The soft face of a suction pad that lifts glass. Datum: the glass plane and the pad's axis; z away from the glass.

- Sits on an aluminium disc: a 260 mm rim from z = 7 to 11 mm, and a 180 mm hub up to z = 22.
- Seals on a circle of at least 280 mm; outside, 320 mm at most.
- Air leaves through a 6 mm bore in the disc at (56, 52). It must stay open when the pad is pressed flat.
- Four threaded holes at (±22, ±63) run through the disc and must be sealed.
- Suction presses the pad on with 4.8 kN; an upright pane drags on it with 740 N. Glass must never touch metal.
- Sun, ozone and wet glass.
- 960 a year.

EPDM stands sun and ozone. At 960 a year a simple two-part aluminium mould pays, so the rubber is pressed and vulcanised straight onto the disc. It wraps the rim on both sides, which helps to hold it against drag.

The lip is 300 mm across, with a 3 mm flat edge that seals on at least 294 mm. It is 2 mm thick at the edge, so it follows the glass.

Four ring ribs stand 2 mm behind the lip's plane. The lip seals first, then the ribs take the glass. Their tips are 6 mm wide: 4.8 kN on about 10,500 mm² is under 0.5 MPa. Eight radial channels, 6 mm wide, cut the ribs, so air from every ring reaches the 13 mm opening at the port.

Behind the ribs a 3 mm skin covers the disc, except at the port and a 14 mm hole in the middle. It keeps metal off the glass and closes the threaded holes.

The part in CadQuery (millimetres):

```python
"""Pad rubber. Vulcanised round the back's rim. Ribs carry the glass; channels lead the air across them to the port."""

import cadquery as cq

PAD_D, PAD_HUB_D, PAD_RIM_D, PAD_RIM_T, PAD_BACK, PAD_T = 300, 180, 260, 4, 7, 15
PAD_TOP = PAD_BACK + PAD_T
PAD_PORT = (56, 52)
PAD_RIBS, PAD_CHANNELS = (35, 60, 95, 118), 8


def half_section(corners):
    """Corners (radius, z) of a round piece, or (radius, z, fillet) where it is rounded."""
    points = [c[:2] for c in corners]
    sketch = cq.Sketch().polygon(points + points[:1])
    for c in corners:
        if len(c) > 2:
            sketch = sketch.vertices(cq.selectors.NearestToPointSelector((c[0], c[1], 0))).fillet(c[2]).reset()
    return sketch


lip, hub, rim, rim_top, face = PAD_D / 2, PAD_HUB_D / 2, PAD_RIM_D / 2, PAD_BACK + PAD_RIM_T, PAD_BACK - 3
section = [(7, face), (lip - 16, face, 20), (lip - 3, 0), (lip, 0), (lip, 2), (lip - 11, 9, 4), (lip - 14, 17, 7), (hub + 8, PAD_TOP - 1, 40), (hub, PAD_TOP - 1),
           (hub, rim_top), (rim, rim_top), (rim, PAD_BACK), (7, PAD_BACK)]

ribs = cq.Workplane("XZ")
for r in PAD_RIBS:
    ribs = ribs.polyline([(r - 4, face), (r - 3, face - 2), (r + 3, face - 2), (r + 4, face)]).close()
ribs = ribs.revolve(360, (0, 0, 0), (0, 1, 0))

channel = cq.Workplane("XY").box(PAD_D, 6, 2 * face)
for i in range(PAD_CHANNELS // 2):
    ribs = ribs.cut(channel.rotate((0, 0, 0), (0, 0, 1), i * 360 / PAD_CHANNELS))

rubber = (
    cq.Workplane("XZ")
    .placeSketch(half_section(section))
    .revolve(360, (0, 0, 0), (0, 1, 0))
    .union(ribs)
)
port = (
    cq.Workplane("XY", origin=(0, 0, PAD_BACK))
    .center(*PAD_PORT)
    .circle(13 / 2)
    .extrude(-PAD_BACK)
)

result = rubber.cut(port)
```
